Our wafer oven has a round aluminium hot plate that runs from room temperature to 200 °C. A polyimide film, 0.1 mm thick, is cemented round its rim, and we need something to hold the film's inner edge down so that it can't peel as it bows.

Take the plate's centre and top face as datum. The film starts at radius 108 mm and lies in a recess, flush with the face; the recess ends at radius 111.5, where the plate steps down. M3 screw positions exist in plate and film at radius 108.5, in six pairs. The screws of a pair are 30° apart, and the pairs repeat every 60°. Midway between pairs stand wafer guides, 11 mm across, centred on radius 106. The wafer's edge is at radius 100, its underside 0.1 above the face. Another plate passes 5 mm above the face, and screw heads take 1.65 of that. We build 400 ovens a year.

A full clamping ring would run into the wafer guides, so I use six short arcs, one to each pair of screws. Each is 7 mm wide on a centre radius of 108.5, so it covers radius 105 to 112: its inner part bears on bare plate and its outer part on the film. The inner edge stays 5 mm clear of the wafer.

Stainless 304 takes 200 °C without a coating that could flake. It grows less than the aluminium: over the 56 mm between screws the difference is 56 x 6.3e-6 x 177 = 0.06 mm. The 3.4 mm holes leave 0.2 mm round each M3 screw, so the strip isn't stretched.

At 0.5 mm thick, with screw heads of 1.65, it stands 2.15 mm high under the passing plate. The outline has round ends and no folds, so it is laser cut from sheet, then deburred all round, because a burr could cut the 0.1 mm film under it.

CAD program (build123d, mm):

```python
"""Rim strip."""

import math
from build123d import *

CUT = Mode.SUBTRACT


def size(span):
    return span[1] - span[0]


def mid(span):
    return (span[0] + span[1]) / 2


def both(half):
    return -half, half


def row(first, pitch, count):
    return [first + k * pitch for k in range(count)]


def spread(pitch, count, centre=0):
    return row(centre - pitch * (count - 1) / 2, pitch, count)


def polar(radius, angles, centre=(0, 0)):
    return [(centre[0] + radius * math.cos(math.radians(a)), centre[1] + radius * math.sin(math.radians(a))) for a in angles]


STRIP_R = (105, 112)
STRIP = 0.5
STRIP_SPAN = 30
PLATE_SCREW_R = mid(STRIP_R)
CLEARANCE = {3: 3.4, 4: 4.5, 5: 5.5}


def circles(d, spots, mode=Mode.ADD):
    with Locations(*spots):
        Circle(d / 2, mode=mode)


with BuildPart() as strip:
    with BuildSketch():
        SlotArc(Edge.make_three_point_arc(*polar(PLATE_SCREW_R, spread(STRIP_SPAN / 2, 3))), size(STRIP_R))
        circles(CLEARANCE[3], polar(PLATE_SCREW_R, both(STRIP_SPAN / 2)), CUT)
    extrude(amount=STRIP)

result = strip.part
```
